In a small outrunner motor, fourteen magnets face the stator from outside. This part surrounds them, closes their magnetic circuit and holds them in against the spin. Heights are from the motor's foot. The magnets stand from 4.7 to 10.7 mm, span 21 degrees each, and measure 20.96 mm across their outer faces, where they are glued.

Above them an aluminium bell offers a 21.07 mm spigot from 10.7 to 11.7 mm, then a shoulder 23 mm across. Below, the fixed base reaches 2.4 mm high. The magnets give about 1.1 T in the gap, where each is 3.4 mm wide. Free speed is 25,300 rpm, and each magnet weighs 0.2 g. The motor is open to outdoor air and dust. 16,000 a year.

Only a magnetic steel will close the circuit. I turn the ring from tube in free-cutting 11SMnPb30, which wastes little and cuts cleanly; it rusts, so it is coated black.

The bore is 21 mm: 0.02 mm a side for glue on the magnets, and a 0.07 mm press on the spigot. A 0.2 mm lead-in at the top starts that press, and the top face seats on the bell's shoulder at 11.7 mm.

The outside is 23 mm, flush with the bell, so the wall is 1 mm. Half of each magnet's flux returns through it: 1.7 x 1.1 / 1 = about 1.9 T, close to saturation. The ring runs on down to 3 mm, past the magnets' lower ends, which gives the flux more section and still leaves 0.6 mm to the base.

The spin loads it little. At free speed each magnet pushes outward with about 14 N, and all fourteen put under 4 MPa of hoop stress in the wall.

The model, in CadQuery:

```python
"""Flux ring."""

import cadquery as cq

MOTOR_D = 23
RING_Z, RING_TOP = 3, 11.7
RING_BORE = 21
LEAD_IN = 0.2

r, bore = MOTOR_D / 2, RING_BORE / 2

result = (
    cq.Workplane("XZ")
    .polyline([
        (bore, RING_Z),
        (r - LEAD_IN, RING_Z),
        (r, RING_Z + LEAD_IN),
        (r, RING_TOP),
        (bore + LEAD_IN, RING_TOP),
        (bore, RING_TOP - LEAD_IN),
    ])
    .close()
    .revolve(360, (0, 0, 0), (0, 1, 0))
)
```
